Keep dust, drips and elbows off the lens and camera of a bench instrument, with the optics still in view. Measure from the middle of the pedestal's top face, x toward the sample.

The lens axis runs 60 above. Its clamp is 60 wide and 88 high. Lens and camera extend from about x −145 to 157, slide 25 either way and tilt 5°, so they need up to 95 of height. The ends must let them pass. The pedestal top has two M4 threads at x 0, 52.5 either side, for finger screws with 10 mm collars.

The operator sits on the near side and must reach the zoom ring, Ø46, which stands between x 28 and 56 in normal use. The cover comes off for cleaning, without tools. There are 200 a year and no money for a mould.

A moving lens that sticks out at both ends suits an open tunnel, and a tunnel can be bent from one flat sheet. Clear 2 mm acrylic is laser-cut with its window and holes, then bent hot along four straight lines.

Inside it is 80 mm wide and 99 mm high, which clears the 60 mm clamp and the tilted lens. It is 298 mm long. The roof's corners are bent to a 23 mm outside radius. The feet turn outward to 58 mm from the middle, with rounded ends, and have Ø5 holes for the M4 screws.

The finger window opens the near side only, from x −37 to 41.5. It starts 17.5 mm up, so a strip of wall still joins the two ends below it, and ends 72 mm up. About 14 mm of the zoom ring shows in it, enough for a fingertip but not for a full grip.

The roof stays whole because it lies right over the lens: if the window ran on into it, drips and dust would fall on the lens and its clamp along 78.5 mm. The roof's bend begins 78 mm up, and the window ends 6 mm below that, so that the heat of bending doesn't warp its edge. Its 54.5 mm of height let a finger in to the side of the zoom ring.

CAD program (CadQuery, mm):

```python
"""Hood."""

import math
import cadquery as cq

HOOD_X, HOOD_W, HOOD_H, HOOD_T, HOOD_R = (-146, 152), 84, 101, 2, 23  # from the pedestal's middle and top
HOOD_FLANGE_Y, HOOD_FLANGE_R, HOOD_SCREW_Y, HOOD_HOLE_D = 58, 13.5, 52.5, 5
HOOD_WINDOW_X, HOOD_WINDOW_Z, HOOD_WINDOW_R = (-37, 41.5), (17.5, 72), 4  # in the near wall only, and 6 below the roof's bend
BOTH = (-1, 1)


def block(x, y, z):
    """A box; each size is (from, to)."""
    (x0, x1), (y0, y1), (z0, z1) = x, y, z
    return cq.Workplane("XY", origin=(x0, y0, z0)).box(x1 - x0, y1 - y0, z1 - z0, centered=False)


outer, inner, length = HOOD_W / 2, HOOD_W / 2 - HOOD_T, HOOD_X[1] - HOOD_X[0]
half = [(inner, HOOD_H - HOOD_T, HOOD_R - HOOD_T), (inner, 0, 2 * HOOD_T), (HOOD_FLANGE_Y, 0, 0), (HOOD_FLANGE_Y, HOOD_T, 0), (outer, HOOD_T, HOOD_T), (outer, HOOD_H, HOOD_R)]
section = [(y, z) for y, z, _ in half] + [(-y, z) for y, z, _ in half[::-1]]

hood = cq.Workplane("YZ", origin=(HOOD_X[0], 0, 0)).polyline(section).close().extrude(length)
for y, z, r in half:
    if r:
        hood = (
            hood.edges("|X")
            .filter(lambda e: math.dist((abs(e.Center().y), e.Center().z), (y, z)) < 0.01)
            .fillet(r)
        )
hood = hood.edges("|Z").edges("<Y or >Y").fillet(HOOD_FLANGE_R)

hood = hood.cut(block(HOOD_WINDOW_X, (-outer, 0), HOOD_WINDOW_Z))
hood = hood.edges("|Y").filter(lambda e: any(abs(e.Center().z - z) < 0.01 for z in HOOD_WINDOW_Z)).fillet(HOOD_WINDOW_R)

screws = (
    cq.Workplane("XY")
    .pushPoints([(0, j * HOOD_SCREW_Y) for j in BOTH])
    .circle(HOOD_HOLE_D / 2)
    .extrude(HOOD_T)
)
result = hood.cut(screws)
```
